This case holds a tape roll and leads the tape forward under a tool's frame. Use x from the main pin, z from the frame's underside, y from the middle of the 17 mm wide frame toward the far side. The roll is 77 mm across and 11 mm wide, with a 42.5 mm bore; centre the case at x -120.5, z -50. A 1 mm steel bracket lies under the frame back from x 31 and behind the case at y 8, with 3 mm rivets at (-82, -12.5) and (-71, -34.5) gripping 3.2 mm in all. From x -49 to 31 the bracket's near edge turns down at y -9; its bends have a 1.5 mm inside radius. Rivet shoulders, 5.5 mm at x 0 and 4.5 mm at x 116, pass through the channel; 5.3 mm heads sit at x 125.2 and 132.7. A lid snaps on 2 mm pins at y -11, z -3.3, x -115.5 and -54, and catches at the bottom. A cover does so at y 11.3, x -20, 30 and 122, catching at x 42, 105 and 139. The lid's 28.5 mm boss ends at y -2.3 and has a 15 mm socket for a spigot on the hub. Sun and rain; 100,000 a year; one mould slide at most.

The roll hangs on its hub, so the case has to be bigger than the roll suggests. On a 28.5 mm hub the 42.5 mm bore drops 7 mm, and the roll reaches 45.5 mm from the centre. I make the drum 98 mm across with 2 mm walls, which leaves 1.3 mm at the deepest point. The curved wall in front stands 0.8 mm further in, so a full roll that the tape pulls forward clears it by 0.5 mm. Six low ribs on the floor carry the roll's side.

It is moulded in UV-stabilised polypropylene, which takes the snapping lugs. Drum and channel are one piece, with 0.7 degrees of draft and a cored hub. A single slide forms the channel's top and its rivet holes.

A curved wall leads the tape out of the drum. Three cored ribs in the channel carry barbs for the cover's catches. Each hinge lug has a 2.2 mm bore with a 1.7 mm mouth, so a 2 mm pin snaps in. The channel's holes clear the rivets' shoulders, which therefore clamp steel and don't crush plastic.

CAD program (CadQuery, mm):

```python
"""Reel case."""

from math import atan2, cos, degrees, radians, sin, sqrt, tan
import cadquery as cq


def off(point, angle, along, left=0):
    """The point that lies so far along a direction from another, and so far to its left."""
    c, s = cos(radians(angle)), sin(radians(angle))
    return point[0] + along * c - left * s, point[1] + along * s + left * c


def meet(p, a, q, b):
    """Where two lines cross, each given by a point and a direction."""
    return off(p, a, ((q[0] - p[0]) * sin(radians(b)) - (q[1] - p[1]) * cos(radians(b))) / sin(radians(b - a)))


def heading(p, q):
    return degrees(atan2(q[1] - p[1], q[0] - p[0]))


FRAME_HALF = 8.5
REAR_RIVET = (0, 4, 5.5)
SPRING_RIVET = (116, 3, 4.5)
FRONT_RIVETS, CASE_RIVETS, RIVET_D, RIVET_PLAY = [(125.2, 0), (132.7, 0)], [(-82, -12.5), (-71, -34.5)], 3, 0.1  # the front pair clamps steel only
CASE_GRIP = 3.2  # of a semi-tubular rivet 3 x 5
BRACKET_T = 1
BRACKET_X = (-88, -49, 31)
REEL, CASE_R, CASE_WALL, CASE_RIM, CASE_BACK, CASE_FLOOR = (-120.5, -50), 49, 2, -9, 8, 6.4
CASE_TOP, CASE_NOSE, CASE_SLOPE, CASE_EDGE, DRAFT = -BRACKET_T, -50.5, 68, 1.2, 0.7
HUB_D, HUB_TOP, SPIGOT_D, SPIGOT_TOP, RIBS, WINDOW_X, EYE, EYE_D = 28.5, -2, 12.5, 7, 6, 20, (-158.5, -2.5), 6.2
GUIDE_WALL_Z, GUIDE_WALL_END, KEEPER_X, CHANNEL_Z, CHANNEL_END, CHANNEL_RIBS, RIB_Z = -7.5, -38, (-32, -24), -3, 143.5, (42, 105, 139), -6
HINGE_Z, HINGE_D, LUG_R, LUG_L, LID_Y, COVER_Y = -3.3, 2, 2.1, 5, -11, 11.3
LID_LUGS = (-115.5, -54)
COVER_LUGS = (-20, 30, 122)
CATCH_Z = REEL[1] - CASE_R - 0.25
CATCH_Y = -3.5
CATCH_HALF = 4
BARB = 0.9
SIDE, END, PLAN = cq.Plane.XZ(), cq.Plane.YZ(), cq.Plane.XY()  # offsets from SIDE count toward the viewer


def outline(corners, r=0):
    """A face through corners (u, v) or (u, v, radius)."""
    path = cq.Workplane("XY")
    for i, corner in enumerate(corners):
        p, radius = corner[:2], corner[2] if len(corner) > 2 else r
        start = p
        if radius:
            a, b = heading(p, corners[i - 1]), heading(p, corners[(i + 1) % len(corners)])
            turn = (b - a + 180) % 360 - 180
            half_angle = radians(abs(turn) / 2)
            setback = radius / tan(half_angle)
            start, end = off(p, a, setback), off(p, b, setback)
            middle = off(p, a + turn / 2, radius / sin(half_angle) - radius)
        path = path.lineTo(*start) if i else path.moveTo(*start)
        if radius:
            path = path.threePointArc(middle, end)
    return cq.Face.makeFromWires(path.close().val())


def rect(u0, u1, v0, v1, r=0):
    return outline([(u0, v0), (u1, v0), (u1, v1), (u0, v1)], r)


def discs(d, *centres):
    return cq.Compound.makeCompound(
        [cq.Face.makeFromWires(cq.Wire.makeCircle(d / 2, cq.Vector(u, v, 0), cq.Vector(0, 0, 1))) for u, v in centres]
    )


def mirrored(half):
    """The corners of an outline that is symmetric about u = 0, from its right half."""
    return [*half, *[(-c[0], *c[1:]) for c in reversed(half)]]


def pad(plane, sketch, start, end, taper=0):
    """Extrudes a sketch between two offsets of a plane; a taper narrows it toward the end, with sharp corners."""
    low, high = cq.Location(cq.Vector(0, 0, start)), cq.Location(cq.Vector(0, 0, end))
    solids = []
    for face in sketch.Faces():
        if taper:
            wire = face.outerWire()
            narrowed = wire.offset2D(-abs(end - start) * tan(radians(taper)), "intersection")[0]
            solids.append(cq.Solid.makeLoft([wire.moved(low), narrowed.moved(high)]))
        else:
            solids.append(cq.Solid.extrudeLinear(face.moved(low), cq.Vector(0, 0, end - start)))
    return cq.Workplane(obj=cq.Compound.makeCompound(solids).moved(cq.Location(plane)))


def through(plane, sketch):
    return pad(plane, sketch, -200, 200)


def case_shape(r, top, nose):
    """The drum of radius r with its pointed front."""
    flank = off(REEL, CASE_SLOPE, 0, -r)
    front = outline([REEL, flank, meet(flank, CASE_SLOPE, (nose, 0), 90), (nose, top), (REEL[0], top)])
    return discs(2 * r, REEL).fuse(front).clean()


def hub(foot, inset, r):
    """The stepped hub, or its hollow."""
    big, small, step, top = HUB_D / 2 - inset, SPIGOT_D / 2 - inset, -HUB_TOP - inset, SPIGOT_TOP - inset
    profile = outline([(0, foot), (big, foot), (big - 0.2, step, r), (small, step, 0.5 + inset / 2), (small - 0.1, top, r), (0, top)])
    solid = cq.Solid.revolve(profile, 360, cq.Vector(0, 0, 0), cq.Vector(0, 1, 0))
    plane = cq.Plane(origin=(REEL[0], 0, REEL[1]), xDir=(1, 0, 0), normal=(0, 0, -1))
    return cq.Workplane(obj=solid.moved(cq.Location(plane)))


def hinge_lug(x, y, way, heel=0):
    """Its mouth opens toward way, a little narrower than the pin."""
    root = way * FRAME_HALF
    body = outline([(root, HINGE_Z + LUG_R), (y + way * LUG_R, HINGE_Z + LUG_R, 0.5), (y + way * LUG_R, HINGE_Z - LUG_R), (y - way * LUG_R, HINGE_Z - LUG_R, heel),
                    (y - way * LUG_R, CHANNEL_Z), (root, CHANNEL_Z)])
    mouth = outline([(y + way * u, HINGE_Z + v) for v, u in mirrored([(0.85, 0), (0.85, 1.1), (1.2, LUG_R)])])
    return (
        pad(SIDE, rect(x - LUG_L / 2, x + LUG_L / 2, HINGE_Z - LUG_R, HINGE_Z + LUG_R), -root, -way * LUG_R - y, taper=DRAFT)
        .intersect(through(END, body))
        .cut(through(END, discs(HINGE_D + 0.2, (y, HINGE_Z))))
        .cut(through(END, mouth))
    )


def channel_holes():
    """The front rivets' heads lie in a slot, clear of the plastic."""
    first, last = FRONT_RIVETS[0][0], FRONT_RIVETS[1][0]
    return (
        cq.Workplane("XY", origin=(0, 0, -10))
        .moveTo(REAR_RIVET[0], 0).circle(REAR_RIVET[2] / 2 + RIVET_PLAY)
        .moveTo(SPRING_RIVET[0], 0).circle(SPRING_RIVET[2] / 2 + RIVET_PLAY)
        .moveTo((first + last) / 2, 0).slot2D(last - first + 5.7, 5.7)
        .extrude(20)
    )


back, floor, rim, half = -CASE_BACK, -CASE_FLOOR, -CASE_RIM, FRAME_HALF
lean, inner = (rim - floor) * tan(radians(DRAFT)), CASE_R - CASE_WALL
bow = inner - 0.8
eye = off(EYE, -76, 0, -7), off(EYE, -21, 0, 7)


def reel_room(inset):
    """The drum's hollow with the tape's way out, above the guide wall."""
    r, bend, fold_r = inner - inset, bow - inset, 4 + inset
    left, right = REEL[0] + inset, CASE_NOSE + 1 - inset
    bottom, top = GUIDE_WALL_Z + inset, CHANNEL_Z + lean - inset
    flank = off(REEL, CASE_SLOPE, 0, -r)
    rise, fall = off(REEL, -42, 0, bend), off(REEL, -90, 0, bend)
    fold = meet((0, GUIDE_WALL_Z - 4), 0, off(REEL, -42, 0, bow + 4), -42)
    return (
        cq.Workplane("XY")
        .moveTo(right, top)
        .lineTo(left, top)
        .lineTo(left, REEL[1] + sqrt(r**2 - inset**2))
        .threePointArc((REEL[0] - r, REEL[1]), flank)
        .lineTo(*meet(flank, CASE_SLOPE, fall, -90))
        .lineTo(*fall)
        .threePointArc(off(REEL, -66, 0, bend), rise)
        .lineTo(*off(fold, -42, 0, -fold_r))
        .threePointArc(off(fold, -111, 0, -fold_r), (fold[0], bottom))
        .lineTo(right, bottom)
        .close()
        .val()
    )


def nose_room(inset):
    """The hollow between the guide wall and the sloping front."""
    bend, top = bow + 1.5 + inset, GUIDE_WALL_Z - 1.5 - inset
    flank = off(REEL, CASE_SLOPE, 0, inset - inner)
    rise, fall = off(REEL, -42, 0, bend), off(REEL, -90, 0, bend)
    return outline([meet(flank, CASE_SLOPE, (0, top), 0), (*meet((0, top), 0, rise, -42), 2.5 - inset),
                    (*meet(rise, -42, fall, -90), bend), meet(fall, -90, flank, CASE_SLOPE)]).outerWire()


case = pad(SIDE, case_shape(CASE_R, CASE_TOP, CASE_NOSE), back, rim, taper=DRAFT)
for room in (reel_room, nose_room):
    hollow = cq.Solid.makeLoft(
        [room(0).moved(cq.Location(cq.Vector(0, 0, rim))), room(lean).moved(cq.Location(cq.Vector(0, 0, floor)))], True
    )
    case = case.cut(cq.Workplane(obj=hollow.moved(cq.Location(SIDE))))
case = case.union(pad(SIDE, rect(CASE_NOSE - 1, GUIDE_WALL_END, GUIDE_WALL_Z - 1.4, GUIDE_WALL_Z + 0.05), -7, 6.3, taper=DRAFT))
case = case.union(
    pad(SIDE, outline([off(eye[0], -76, 20), (*meet(eye[0], -76, eye[1], -21), 7), off(eye[1], -21, 20)]), back, floor + 0.6)
    .cut(through(SIDE, discs(2 * inner + 2, REEL)))
)
rib_start = HUB_D / 2 - 1
case = case.union(
    cq.Workplane("XZ", origin=(REEL[0], 0, REEL[1]))
    .workplane(offset=floor)
    .polarArray((rib_start + inner) / 2, 30, 360, RIBS)
    .slot2D(inner - rib_start + 1, 1)
    .extrude(0.7)
)
case = case.union(hub(floor, 0, 1.8)).cut(hub(back, CASE_BACK - CASE_FLOOR, 0.5))
case = case.union(pad(SIDE, discs(6, *CASE_RIVETS), floor, back + CASE_GRIP - BRACKET_T))
case = case.cut(through(SIDE, discs(EYE_D, EYE))).cut(through(SIDE, discs(RIVET_D + 2 * RIVET_PLAY, *CASE_RIVETS)))
for x in (REEL[0] - WINDOW_X, REEL[0] + WINDOW_X):
    case = case.cut(through(SIDE, rect(x - 4, x + 4, REEL[1] - 2.2, REEL[1] + 2.2, 1)))
case = case.union(pad(END, outline([(-half, CASE_TOP), (-half, CHANNEL_Z + lean), (half, CHANNEL_Z), (half, CASE_TOP)]), CASE_NOSE - 0.5, CHANNEL_END))
case = case.union(pad(PLAN, rect(BRACKET_X[2] + 2, CHANNEL_END, -half, half), CASE_TOP, 0))
case = case.union(pad(END, rect(-6.9, -5.7, -7, -2.5, 0.3), *KEEPER_X))  # keeps the tape in the channel
for x in CHANNEL_RIBS:  # barbs on their near ends spring the cover's wall out, so that its hooks stay fully caught
    case = case.union(pad(SIDE, rect(x - 3, x + 3, RIB_Z, -2.5), -7, 7.1, taper=DRAFT))
    case = case.union(pad(END, outline([(-7, -3.95), (-7.65, -4.6), (-7.65, -4.7), (-7, -5.8)]), x - 2.8, x + 2.8))
    case = case.cut(pad(PLAN, rect(x - 1.4, x + 1.4, -5.2, 5.2, 0.5), 0, RIB_Z + 1.6, taper=1))
case = case.cut(channel_holes())
case = case.cut(pad(END, outline([(CASE_BACK, CASE_TOP), (CASE_BACK - CASE_EDGE, CASE_TOP), (CASE_BACK, CASE_TOP - CASE_EDGE)]), BRACKET_X[0] - 1, CASE_NOSE - 1))
case = case.cut(pad(END, outline([(-half, CASE_TOP), (1 - half, CASE_TOP), (-half, CASE_TOP - 0.6)]), BRACKET_X[1] - 1, BRACKET_X[2] + 2))  # both clear the bracket's bends
for x in LID_LUGS:
    case = case.union(pad(SIDE, rect(x - LUG_L / 2 - lean, x + LUG_L / 2 + lean, HINGE_Z - LUG_R - lean, -2), floor, rim, taper=DRAFT))
    case = case.union(hinge_lug(x, LID_Y, -1))
for x in COVER_LUGS:
    case = case.union(hinge_lug(x, COVER_Y, 1, LUG_R - 0.1))
case = case.union(
    pad(END, outline([(CASE_RIM, CATCH_Z + 1.5), (CASE_RIM, CATCH_Z + 0.2), (CATCH_Y - 0.6, CATCH_Z - BARB), (CATCH_Y, CATCH_Z - BARB), (CATCH_Y, CATCH_Z),
                      (CASE_BACK, CATCH_Z + 0.2), (CASE_BACK, CATCH_Z + 1.5)]), REEL[0] - CATCH_HALF, REEL[0] + CATCH_HALF)
)

result = case
```
